Carries a drone's downward camera on four rubber balls, which keep vibration out of the pictures. Origin on the lens axis, x sideways, y to the tail, mm.
- Camera: 0.25 kg, body 77 x 58, standing on the plate; lens 56 across, pointing down through it; four M2.5 threads at (±33, ±23).
- Balls: at (±47, -47) and (±8, 42.5). Each buttons into a 6.5 hole in a 1 mm thick edge, and its flange is 11.5 across.
- Fixed posts, 5.8 across corners, pass at (±20, ±53). The plate moves up to 3 in any direction and must not touch them.
- Worst load: a 5 g jolt, 12 N.
- Weight counts, and so does flatness under the camera.
- Outdoors, 150 a year.

The balls' grooves settle the thickness: 1 mm. In so thin a plate I want a stiff, strong sheet that stays flat, so it is 7075 aluminium, cut by laser and tumbled to take the edges off before the rubber goes in. Bare 7075 pits outdoors, so the plate is anodised after tumbling.

The lens hole is 57 mm, 0.5 mm clear all round. Round the lens the narrowest web is 5 mm, in front; the sides, which carry the load from the front ears to the camera's screws, are 13 mm wide.

Each ball sits in an ear of 5.8 mm radius, just covering its flange. The two rear ones share a tongue 27.6 mm wide that ends just short of the rear posts, in line with the gap between them. It keeps more than the 3 mm of movement away from them.

The camera's weight falls nearly evenly on the balls, about 0.6 N each, because the front and rear pairs are almost equally far from the lens axis.

The part in CadQuery (millimetres):

```python
"""Floating plate."""

import cadquery as cq

CLEAR = {2: 2.4, 2.5: 2.9, 3: 3.4, 4: 4.5}  # clearance holes, by thread
CAGE_T = 1
POST_X = 20
POST_MARGIN = 3.6
DAMPER_FRONT = (47, -47)
DAMPER_NECK = 6.5
EAR_R = 5.8
DAMPER_REAR = (8, 42.5)
CAGE_X = 41.5
CAGE_REAR = 31
FLOAT_LENS_D = 57
CAMERA_SCREW = (33, 23)


def four(x, y):
    return [(x, y), (-x, y), (-x, -y), (x, -y)]


def both_sides(half):
    return half + [(-x, *rest) for x, *rest in reversed(half)]


def rounded(corners, thickness):
    """A polygonal plate whose corners are (x, y) or (x, y, radius), anticlockwise."""
    plate = cq.Workplane("XY").polyline([c[:2] for c in corners]).close().extrude(thickness)
    for x, y, radius in (c for c in corners if len(c) == 3):
        plate = plate.edges(cq.selectors.NearestToPointSelector((x, y, thickness / 2))).fillet(radius)
    return plate


DAMPERS = both_sides([DAMPER_FRONT, DAMPER_REAR])
TAB_X = POST_X + POST_MARGIN
EAR_FRONT = (DAMPER_FRONT[0] - 2.9, DAMPER_FRONT[1] - 5)
EAR_SIDE = (DAMPER_FRONT[0] + 4.6, DAMPER_FRONT[1] + 3.5)


def make_floating_plate():
    front, tail_x, tail_y = -FLOAT_LENS_D / 2 - 5, DAMPER_REAR[0] + EAR_R, DAMPER_REAR[1] + EAR_R
    outline = both_sides([
        (TAB_X, front, 10),
        EAR_FRONT,
        EAR_SIDE,
        (CAGE_X, DAMPER_FRONT[1] + 17, 10),
        (CAGE_X, CAGE_REAR, 1),
        (tail_x, CAGE_REAR + 3, 5),
        (tail_x, tail_y, EAR_R),
    ])
    ears = cq.Workplane("XY").pushPoints(both_sides([DAMPER_FRONT])).circle(EAR_R).extrude(CAGE_T)
    return (
        rounded(outline, CAGE_T)
        .union(ears)
        .faces(">Z")
        .workplane(origin=(0, 0, 0))
        .hole(FLOAT_LENS_D)
        .pushPoints(DAMPERS)
        .hole(DAMPER_NECK)
        .pushPoints(four(*CAMERA_SCREW))
        .hole(CLEAR[2.5])
    )


result = make_floating_plate()
```
